The part carries a servo motor's magnets and passes their torque to the shaft.
- Shaft: solid steel, seat ground to 17.028–17.039 mm and 61 mm long. A 3 mm balance ring takes each end of the seat, leaving 55 mm.
- Magnets: 16 flat-backed blocks, each 27.5 mm long, 8.4 mm wide and 2.57 mm thick at the crown. They are glued on with a 0.03 mm film, and their crowns must lie on a 26.2 mm circle.
- They form eight poles in two rows end to end. One row is turned 7.5 degrees from the other to cut cogging.
- Peak torque is 3.82 N m, reversing; top speed 4,500 rpm.
- The core is part of the magnetic circuit.
- 20,000 are needed each year.

Flat-backed magnets want flats, so the core is two octagons, 21 mm across flats and 27.5 mm long, one turned 7.5 degrees. Each flat is 8.7 mm wide for an 8.4 mm magnet and sets its angle, so pitch and skew come from the milling and not from a gluing jig.

Between flat and bore only 2 mm of steel is left, and a keyway would cut most of it away. The core is therefore pressed on. With an H7 bore the interference is 0.010 to 0.039 mm. The loosest case gives 21 MPa and about 60 N m at 0.12 friction, far above 3.82.

The tightest case sets the material: about 400 MPa of hoop stress at the bore. That calls for 42CrMo4, which is also magnetic. The core is turned and reamed from tube, then the sixteen flats are milled. A 0.4 mm chamfer at each end of the bore leads the shaft in.

The part in CadQuery (millimetres):

```python
"""Rotor core. Two octagons, one turned by the skew: their flats set the magnets' pitch."""

import cadquery as cq

LEAD_IN = 0.4  # chamfer of bores, spigots and seats
SHEET_T = 0.5
SHEETS = 110
STACK_L = SHEETS * SHEET_T  # length of the core, which is solid; it equals that of the stator round it, a stack of 110 sheets
POLES = 8
CORE_AF = 21
CORE_BORE = 17
SKEW = 7.5
MAGNET_L = STACK_L / 2


def octagon(row):
    """The length of core under one row of magnets."""
    return (
        cq.Workplane("XY", origin=(0, 0, row * MAGNET_L))
        .transformed(rotate=(0, 0, row * SKEW))
        .polygon(POLES, CORE_AF, circumscribed=True)
        .extrude(MAGNET_L)
    )


core = (
    octagon(0)
    .union(octagon(1))
    .cut(cq.Workplane("XY").circle(CORE_BORE / 2).extrude(STACK_L))
    .edges("%CIRCLE")
    .chamfer(LEAD_IN)
)

result = core
```
